A swinging finger presses the work against this fixed jaw, which the user sets along a gripper's round body to suit the work's thickness. Datum: the body's axis and the jaw's front face.

- Body: 19.96 mm outside, thin-walled aluminium. The jaw must slide and turn on it by hand, then lock with a hexagon key.
- A rubber pad, 15.5 mm outward by 19.5 mm across, sits on the front face with its middle 19.5 mm from the axis. Four 3 mm studs, at 7 mm pitch outward and 9 mm across, have 1.4 mm necks and 3.8 mm barbs 1.3 mm long.
- The opposing finger is 20 mm wide and reaches 28.5 mm from the axis.
- Grip pushes back along the body with up to 85 N at the pad's middle.
- Nothing else may stand ahead of the front face.
- Keep it light and short along the body. We make 1,500 a year.

I mill it from 6061 flat bar, since the outline, bore and pad seat all open to the two flat faces. It is 7 mm thick, which leaves most of the body free for setting.

The bore is 20 mm. On the side away from the pad, a 1.5 mm slit makes it a clamp, closed by an M3 screw 17 mm from the axis. At 0.6 N m the screw pulls with about 1,000 N. Counting only that on each side, at a friction of 0.15, the jaw holds 300 N against 85 N. The screw's head is sunk in a 6 mm counterbore, so it doesn't stand out at the side.

The tongue is 20 mm wide, like the finger, and ends 28 mm from the axis. Its back tapers at 15°, and a pocket leaves 2.8 mm of wall behind the pad. The studs' necks pass through 1.4 mm of it, with 5.5 mm sinks for the barbs.

The part in CadQuery (millimetres):

```python
"""Counter jaw."""

from math import radians, tan
import cadquery as cq

CLAMP_BORE = 20  # 20 H8, the standard size of end-of-arm clamps
EDGE = 0.3  # broken edges and lead-ins
DRILL_POINT = 140
BLOCK_W = 20
FINGER_W = 20
PAD_L = 15.5
JAW_PAD_X = 19.5
STUD_PITCH_X, STUD_PITCH_Y = 7, 9
STUD_D, STUD_NECK, STUD_LEAD_IN = 3, 1.4, 0.5
STUD_SINK_D = 5.5
SEAT_T = 2.8  # wall behind a pad
RELIEF_W, RELIEF_BACK, RELIEF_R = 16, 7, 3  # pocket behind a pad; it starts RELIEF_BACK from the pad's middle
JAW_W, JAW_T = 25, 7
JAW_TAIL, JAW_TAIL_W, JAW_SHOULDER, JAW_FRONT, JAW_TIP = -23, 14, -13.5, 9, 28
JAW_CORNER_R, JAW_NECK_R, JAW_TIP_R = 2, 3, 0.5
JAW_SLOPE_X, JAW_SLOPE = 12, 15
JAW_SLIT = 1.5
JAW_SCREW, JAW_SCREW_X, JAW_SCREW_SEAT = 3, -17, -4
JAW_CORE_D = 2.5
JAW_TAP_DEPTH = 11
JAW_DRILL_DEPTH = 12
JAW_CLEARANCE_D, JAW_SINK_D = 3.4, 6


def point_length(diameter):
    """Length of a drill's point."""
    return diameter / 2 / tan(radians(DRILL_POINT / 2))


JAW_SIDE = [(JAW_TIP, FINGER_W / 2, JAW_TIP_R), (JAW_FRONT + (JAW_W - FINGER_W) / 2, FINGER_W / 2, JAW_NECK_R),
            (JAW_FRONT, JAW_W / 2, JAW_CORNER_R), (JAW_SHOULDER, JAW_W / 2, JAW_CORNER_R), (JAW_TAIL, JAW_TAIL_W / 2, JAW_CORNER_R)]
JAW_CORNERS = JAW_SIDE + [(x, -y, r) for x, y, r in reversed(JAW_SIDE)]

jaw = cq.Workplane("XY").polyline([(x, y) for x, y, r in JAW_CORNERS]).close().extrude(-JAW_T)
for x, y, radius in JAW_CORNERS:
    jaw = jaw.edges(cq.selectors.NearestToPointSelector((x, y, -JAW_T / 2))).fillet(radius)
jaw = jaw.faces(">Z").workplane(origin=(0, 0, 0)).hole(CLAMP_BORE)
jaw = jaw.faces("|Z").edges().chamfer(EDGE)

# The tongue tapers behind its pad
rise = (JAW_TIP - JAW_SLOPE_X) * tan(radians(JAW_SLOPE))
taper = (
    cq.Workplane("XZ")
    .polyline([(JAW_SLOPE_X, -JAW_T), (JAW_TIP, -JAW_T), (JAW_TIP, rise - JAW_T)])
    .close()
    .extrude(JAW_W / 2, both=True)
)
jaw = jaw.cut(taper)

# Pad seat: the relief pocket and four sunk holes with lead-ins
relief = (
    cq.Workplane("XY", origin=(JAW_PAD_X + PAD_L - RELIEF_BACK, 0, -SEAT_T))
    .rect(2 * PAD_L, RELIEF_W)
    .extrude(-BLOCK_W / 2)
    .edges("|Z")
    .fillet(RELIEF_R)
)
sinks = (
    cq.Workplane("XY", origin=(JAW_PAD_X, 0, -STUD_NECK))
    .rarray(STUD_PITCH_X, STUD_PITCH_Y, 2, 2)
    .circle(STUD_SINK_D / 2)
    .extrude(STUD_NECK - SEAT_T)
)
jaw = (
    jaw.cut(relief)
    .cut(sinks)
    .faces(">Z")
    .workplane(origin=(JAW_PAD_X, 0, 0))
    .rarray(STUD_PITCH_X, STUD_PITCH_Y, 2, 2)
    .cskHole(STUD_D, STUD_D + 2 * STUD_LEAD_IN, 90)
)

# Clamp: sunk screw, blind thread in the far half, slit
screw_hole = (
    cq.Workplane("XY", origin=(JAW_SCREW_X, JAW_SCREW_SEAT, -JAW_T / 2))
    .polyline([
        (0, -JAW_W / 2),
        (JAW_SINK_D / 2, -JAW_W / 2),
        (JAW_SINK_D / 2, 0),
        (JAW_CLEARANCE_D / 2, 0),
        (JAW_CLEARANCE_D / 2, -JAW_SCREW_SEAT),
        (JAW_SCREW / 2, -JAW_SCREW_SEAT),
        (JAW_SCREW / 2, JAW_TAP_DEPTH),
        (JAW_CORE_D / 2, JAW_TAP_DEPTH),
        (JAW_CORE_D / 2, JAW_DRILL_DEPTH),
        (0, JAW_DRILL_DEPTH + point_length(JAW_CORE_D)),
    ])
    .close()
    .revolve(360, (0, 0, 0), (0, 1, 0))
)
slit = cq.Workplane("XY", origin=(JAW_TAIL, 0, -JAW_T)).box(-JAW_TAIL, JAW_SLIT, JAW_T, centered=(False, True, False))
jaw = jaw.cut(screw_hole).cut(slit)

result = jaw
```
